A reduction gear in a toy's leg gearbox takes the drive from one small pinion and passes it, three times slower at each mesh, to the output gear.

Datum: its own axis, a fixed 2 mm steel pin; z along it.
- Driving pinion: acetal, module 0.6, 10 teeth, shift +0.3, 12 mm away, z -2.6 to 2.2. Above z 2.2 its wheel overhangs.
- Output gear: acetal, module 0.8, 30 teeth, shift -0.3, 16 mm away, z -8.9 to -2.9.
- A clutch ring, 12.2 mm across, turns on the output's axis above that gear.
- The case's thrust faces are at z -9.45 and 1.55.
- Pressure angle 20°. The output sees 0.25 N m in use and 0.4 N m when a leg is forced.
- Greased for life, indoors. 400,000 a year.

The distances fix the teeth: 30 at module 0.6 for the wheel, 10 at module 0.8 for the pinion, with shifts of -0.3 and +0.3 that keep the standard centres. Both are moulded in one piece, so no joint has to carry torque between them.

Both neighbours are acetal, so this one is nylon, PA6; unlike plastics wear better together. At 0.4 N m the pinion's teeth carry 33 N. Over 6 mm of shared face, with a form factor of 0.3, that is 23 MPa.

The wheel lies at z -2.2 to 1.4, 0.7 mm above the output gear and 0.8 mm below the overhanging wheel. Its tip radius of 9.42 mm clears the clutch ring by 0.48 mm. The pinion is 7.1 mm long, so it covers the output's whole face.

The web is cored to 1.8 mm to even out the wall. The bore is 2.12 mm at its middle and opens toward both ends, and the gear floats 0.3 mm along the pin.

The part in build123d (millimetres):

```python
"""Third gear."""

import math
from collections import namedtuple
from build123d import *

DRAFT, HOLE_DRAFT = 1, 0.6
GAP = 0.1
LEAD_IN = 0.3
Gear = namedtuple("Gear", "module teeth shift z0 z1")                 # z0 to z1 along its pin
PRESSURE_ANGLE, BACKLASH, ADDENDUM = 20, 0.16, 0.9                    # in modules
PIN_BORE = 2.12
GATE_WELL_R, GATE_WELL = 2.9, (1.6, 0.5)                              # off the axis; across, deep
THIRD = (Gear(0.6, 30, -0.3, -2.2, 1.4), Gear(0.8, 10, 0.3, -9.3, -2.2))


def tan(degrees):
    return math.tan(math.radians(degrees))


def turned(profile, at=Plane.XY):
    """The polygon of (radius, height) revolved about the plane's normal."""
    face = Face(Wire.make_polygon([(r, 0, z) for r, z in profile]))
    return at * Solid.revolve(face, 360, Axis.Z).rotate(Axis.Z, -100)


def pin(at, d, z0, z1, draft=DRAFT, lead=0):
    """Round, d across at z0 and growing by the draft toward z1; lead breaks the edge at z0."""
    step, end = math.copysign(lead, z1 - z0), d / 2 + abs(z1 - z0) * tan(draft)
    start = [(d / 2 - lead, z0), (d / 2, z0 + step)] if lead else [(d / 2, z0)]
    return turned([(0, z0), *start, (end, z1), (0, z1)], at)


def bore(at, d, z0, z1, lead=LEAD_IN, draft=0):
    """A hole, d across at its end z1, with a lead-in at its mouth z0."""
    step, r = math.copysign(1, z1 - z0), d / 2 + (abs(z1 - z0) - lead) * tan(draft)
    mouth = [(r + lead, z0 - step * GAP), (r + lead, z0), (r, z0 + step * lead)]
    return turned([(0, z0 - step * GAP), *mouth, (d / 2, z1), (0, z1)], at)


def spot(x, y, z=0, way=(0, 0, 1)):
    return Plane((x, y, z), z_dir=way)


def pitch_radius(gear):
    return gear.module * gear.teeth / 2


def tip_radius(gear):
    """The gears with a negative shift have the full addendum; the others are cut short."""
    return pitch_radius(gear) + gear.module * ((1 if gear.shift < 0 else ADDENDUM) + gear.shift)


def polar(radius, degrees, centre=(0, 0)):
    return centre[0] + radius * math.cos(math.radians(degrees)), centre[1] + radius * math.sin(math.radians(degrees))


def toothed(gear):
    """An involute spur gear, with a tooth on +x."""
    pitch, angle = pitch_radius(gear), math.radians(PRESSURE_ANGLE)
    base, root, tip = pitch * math.cos(angle), pitch - gear.module * (1.25 - gear.shift), tip_radius(gear)
    thick = gear.module * (math.pi / 2 + 2 * gear.shift * math.tan(angle) - BACKLASH / 2)

    def half(radius):
        roll = math.acos(min(base / radius, 1))
        return math.degrees(thick / (2 * pitch) + math.tan(angle) - angle - math.tan(roll) + roll)

    start, edges = max(base, root), []
    for k in range(gear.teeth):
        at, step = 360 * k / gear.teeth, 360 / gear.teeth
        for way in (-1, 1):
            edges.append(Edge.make_three_point_arc(*(polar(r, at + way * half(r)) for r in (start, (start + tip) / 2, tip))))
            if root < base:
                edges.append(Edge.make_line(*(polar(r, at + way * half(r)) for r in (root, base))))
        edges.append(Edge.make_three_point_arc(*(polar(tip, at + way * half(tip)) for way in (-1, 0, 1))))
        edges.append(Edge.make_three_point_arc(*(polar(root, at + a) for a in (half(root), step / 2, step - half(root)))))
    return Solid.extrude(Face(Wire(edges)).moved(Pos(0, 0, gear.z0)), (0, 0, gear.z1 - gear.z0))


def pin_bore(z0, z1):
    """A running fit at its middle, where the mould's two pins meet."""
    return [bore(Plane.XY, PIN_BORE, end, (z0 + z1) / 2, 0.15, HOLE_DRAFT) for end in (z0, z1)]


def gate_well(face, way):
    """It sinks the gate's vestige under a face that runs close to the case; way 1 if that face looks up."""
    across, deep = GATE_WELL
    return pin(spot(GATE_WELL_R, 0, face, (0, 0, way)), across, -deep, GAP, 10)


def web_level(wheel):
    return (wheel.z0 + wheel.z1) / 2


def compound_gear(wheel, pinion):
    with BuildPart() as gear:
        add([toothed(wheel), toothed(pinion)])
        rim = pitch_radius(wheel) - 3.5 * wheel.module
        if rim > 5:    # the web is cored out between hub and rim
            with BuildSketch(Plane.XY.offset(wheel.z1)):
                Circle(rim)
                Circle(2.4, mode=Mode.SUBTRACT)
            extrude(amount=web_level(wheel) - wheel.z1, mode=Mode.SUBTRACT)
        else:
            add(gate_well(wheel.z1, 1), mode=Mode.SUBTRACT)
        add(pin_bore(pinion.z0, wheel.z1), mode=Mode.SUBTRACT)
    return gear.part


result = compound_gear(*THIRD)
```
